A parts handler's cast housing has a window through which its cam is fitted and inspected. This part closes it.

- Datum: the window's centre. The window is 156 wide and 176 high, in a flat vertical pad of 200 × 228 mm.
- Eight M6 threads, 11 mm deep: (±89, ±91), (±89, 0) and (0, ±101.5).
- Two 6 mm dowels at (±88, −43) stand 5 mm out of the pad. They should carry the part while its screws are started.
- A rubber seal, 0.65 mm thick when squeezed, lies between part and pad.
- Oil stands 54 mm above the centre, with splashing.
- The seal sticks with time. The part must come off without a lever under its edge.
- Screw heads must not stand out from its face.
- 40 a year.

A flat plate is enough, because the oil's head is only about 140 mm at the window's lower edge. I cut it by laser from 6.35 mm S235, 195 × 222 mm, which stays just inside the pad.

The screw heads set the thickness. Low-head M6 screws sit flush in counterbores 11 mm across and 4 mm deep, and 2.35 mm of steel is left under each head. A 4 mm plate would leave none. The counterbores are milled after cutting.

The two dowel holes are 6.2 mm, so the plate hangs on its 6 mm dowels with 0.2 mm of play while the eight 6.6 mm screw holes find their threads. Two M6 jack threads, at (−88, −63) and (88, −23), take screws that push the plate off a stuck seal. They sit near the left and right edges, so both sides come away. The plate is tumbled and painted.

The part in CadQuery (millimetres):

```python
"""Drive cover."""

import cadquery as cq

CLEAR = {5: 5.5, 6: 6.6, 8: 9, 10: 11, 12: 13.5, 16: 17.5}
PLATE = 6.35
COVER = (195, 222)
COVER_SCREWS = [(x, y * (101.5 if x == 0 else 91)) for x in (-89, 0, 89) for y in (-1, 0, 1) if x or y]
COVER_DOWELS, COVER_JACKS = [(-88, -43), (88, -43)], [(-88, -63), (88, -23)]
COVER_DOWEL_WAY = 6.2  # the cover hangs on its dowels until the screws are in
COVER_SINK = (11, 4)

result = (
    cq.Workplane("XY")
    .box(*COVER, PLATE, centered=(True, True, False))
    .edges("|Z")
    .fillet(10)
    .faces(">Z")
    .workplane(origin=(0, 0, PLATE))
    .pushPoints(COVER_SCREWS)
    .cboreHole(CLEAR[6], *COVER_SINK)
    .pushPoints(COVER_DOWELS)
    .hole(COVER_DOWEL_WAY)
    .pushPoints(COVER_JACKS)
    .hole(6)
)
```
